Where the plastic handle of a guide cane meets its aluminium stick there is a step in diameter, right where fingers rest. Design the ring that hides it. The stick's tube is 19.05 mm outside and ends flush with the top of the ring; the handle's neck sits on that end and is 21.5 mm across. The handle plugs into the tube by itself, so the ring carries no load beyond knocks and handling. It is touched daily with bare hands, outdoors, and must not come loose. There are three canes a year, with one ring each.

Nothing loads this ring, so touch and wear decide. I chose lead-free brass C69300, which turns well and needs no coating that fingers could rub through. The common turning brass, C360, cuts cleanly too, but it holds about 3% lead, which comes off on the skin, and this ring is touched every day. C69300 has at most 0.09%.

Outside it is 21.5 mm, the same as the handle's neck, so the two lie flush, with only the groove of the ring's upper chamfer between them, 0.4 mm wide and deep. The bore is 19.15 mm: 0.05 mm all round the tube, enough for a film of glue. That leaves a wall of (21.5 - 19.15) / 2 = 1.2 mm, which stands up to knocks.

At 13 mm long it has about 780 mm² of glued surface, plenty for a ring that nobody pulls on. Both ends have 0.4 mm chamfers outside, so the lower edge, where the diameter drops to the bare tube, isn't sharp to the finger.

CAD program (CadQuery, mm):

```python
"""Ferrule, turned from lead-free brass C69300, since bare hands touch it daily."""

import cadquery as cq

LEAD_IN = 0.4
UPPER_TUBE = (19.05, 1.4, 414, 836)
FERRULE_D, FERRULE_L = 21.5, 13

COLLAR_BORES = (16, UPPER_TUBE[0] + 0.1)

ferrule = (
    cq.Workplane("XY")
    .circle(FERRULE_D / 2)
    .extrude(FERRULE_L)
    .edges("%CIRCLE")
    .chamfer(LEAD_IN)
    .cut(cq.Workplane("XY").circle(COLLAR_BORES[1] / 2).extrude(FERRULE_L))
)

result = ferrule
```
